Each drive wheel of a small towing robot sits on a rocking arm. Design the piece that limits the arm's swing to 5 degrees up and down; two per robot, 300 a year.

Measure from the wheel axle, and outward from the side frame's outer face. The arm pivots 72 mm ahead of the axle and 50 mm below it. Its tail, 24 mm high and centred on axle height, carries a rubber buffer above and below, 92 mm behind the axle and 28 mm out from the frame. Each buffer is 10 mm high, with a tip 14 mm across.

The frame is 3 mm stainless sheet whose lower edge is 4 mm above the axle; the deck's edge, flush with it, fills those 4 mm. Below that there is nothing to hold on to. The tyre begins 50 mm out.

Expect 200 N on the upper stop, double that at a threshold, and up to 30 N on the lower one when the robot is lifted. The area gets wet.

Both stops can be one bent U, welded by its back to the frame, so that the laser and the press brake set the distance between them and not the welder. I use 4 mm 304, which welds to the frame and stands the wet.

Turning the buffer tips by 5 degrees about the pivot puts the upper one 36.6 mm above the axle and the lower one 37.0 mm below it. The U is therefore 73.6 mm wide inside, with its middle 0.2 mm under axle height.

The jaws reach 43 mm out. That covers the buffer tips, which end at 35 mm, and leaves 7 mm to the tyre. They are 46 mm wide, because the tips also move several millimetres fore and aft as the arm turns.

At a threshold the upper jaw bends with 400 N at 24 mm from the web: 9,600 / (46 × 16 / 6) = 78 MPa. The lower jaw hangs free below the deck, but carries far less.

The model, in build123d:

```python
"""Stop fork.

x runs outward from the frame's outer face, and z up. The origin is level with the middle of the U, 96 behind the wheel axle and 0.2 below it.
"""

import math
from build123d import *

DECK_T = 4
WHEEL_D = 200
AXLE_Z = WHEEL_D / 2
ARM_TAIL_H = 24
PIVOT_Y = -72
PIVOT_Z = 50
SWING = 5
BUFFER_Y = 92
BUFFER_H = 10
BUFFER_TIP = 7
FORK_W = 46
FORK_L = 43


def bent(thickness, *points):
    """The section of a bent sheet about its middle line; the inside radius is one thickness."""
    with BuildSketch() as sketch:
        with BuildLine():
            FilletPolyline(*points, radius=1.5 * thickness)
        trace(line_width=thickness)
    return sketch.sketch


def jaw_height(way):
    """How high over the axle the upper (way = 1) or lower buffer's tip stands at the end of the swing."""
    turn = math.radians(way * SWING)
    y, z = BUFFER_Y + BUFFER_TIP - PIVOT_Y, AXLE_Z + way * (ARM_TAIL_H / 2 + BUFFER_H) - PIVOT_Z
    return round(PIVOT_Z + y * math.sin(turn) + z * math.cos(turn) - AXLE_Z, 1)


FORK_GAP = jaw_height(1) - jaw_height(-1)

web, jaw = DECK_T / 2, (FORK_GAP + DECK_T) / 2
with BuildPart() as part:
    extrude(Plane.XZ * bent(DECK_T, (FORK_L, jaw), (web, jaw), (web, -jaw), (FORK_L, -jaw)), FORK_W / 2, both=True)

result = part.part
```
